Please draw the soft piece that sits between two USB plugs and the rigid comb below them, in a robot's head. It keeps a steady upward push on the plugs so that shaking can't work them loose, and it makes up for small differences in their length.

The plugs hang side by side, 17.5 mm apart. Each grip ends in a flat face, 16 × 8 mm, with a cable boot up to 6.4 mm across in its middle. The comb's slots are 7 mm wide, centred on the plugs and open toward the front. Comb and plug faces are set 2.8 mm apart. The piece has to stay on the comb when that is taken out, and must slide round the cables with it. Ten are needed a year.

A spring that fills 2.8 mm, forgives uneven plugs and costs next to nothing is a piece of foam. I take 4 mm self-adhesive sheet: squeezed by 1.2 mm, or 30 %, it still pushes if one plug sits a few tenths higher than the other. The adhesive holds it to the comb.

The outline is 28.5 × 11 mm with 0.8 mm corners. Two 7 mm slots, open to the front, match the comb's, so pad and comb slide round the cables together and the boots don't rub. Outside each slot 2 mm of foam remains, and 10.5 mm between the two, so each plug is carried on both sides of its cable. The foam bears on 4.5 mm of the plug's face on the inner side and on 2 mm on the outer, so it pushes a little off centre; the USB socket keeps the plug straight.

The shape is flat and the number small, so a laser cuts it from the sheet; a punching die would never pay.

CAD program (OpenSCAD, mm):

```openscad
// USB pad.

$fn = 96;

KEEPER_SLOT = 7;
KEEPER_WALL = 2;
PAD_T = 4;
PAD_CORNER = 0.8;
USB_XS = [-7, 10.5];
USB_SPACING = USB_XS[1] - USB_XS[0];

// Open toward the front, so that they slide round the leads of a row of plugs.
module plug_slots(count, wide) {
    for (i = [0 : count - 1])
        translate([(i - (count - 1) / 2) * USB_SPACING, 0])
            hull() {
                circle(d = wide);
                translate([0, -2 * KEEPER_SLOT]) circle(d = wide);
            }
}

count = len(USB_XS);
slot = KEEPER_SLOT;
web = KEEPER_WALL;

deep = slot + 2 * web;

linear_extrude(PAD_T)
    difference() {
        offset(r = PAD_CORNER) offset(delta = -PAD_CORNER)
            square([(count - 1) * USB_SPACING + deep, deep], center = true);
        plug_slots(count, slot);
    }
```
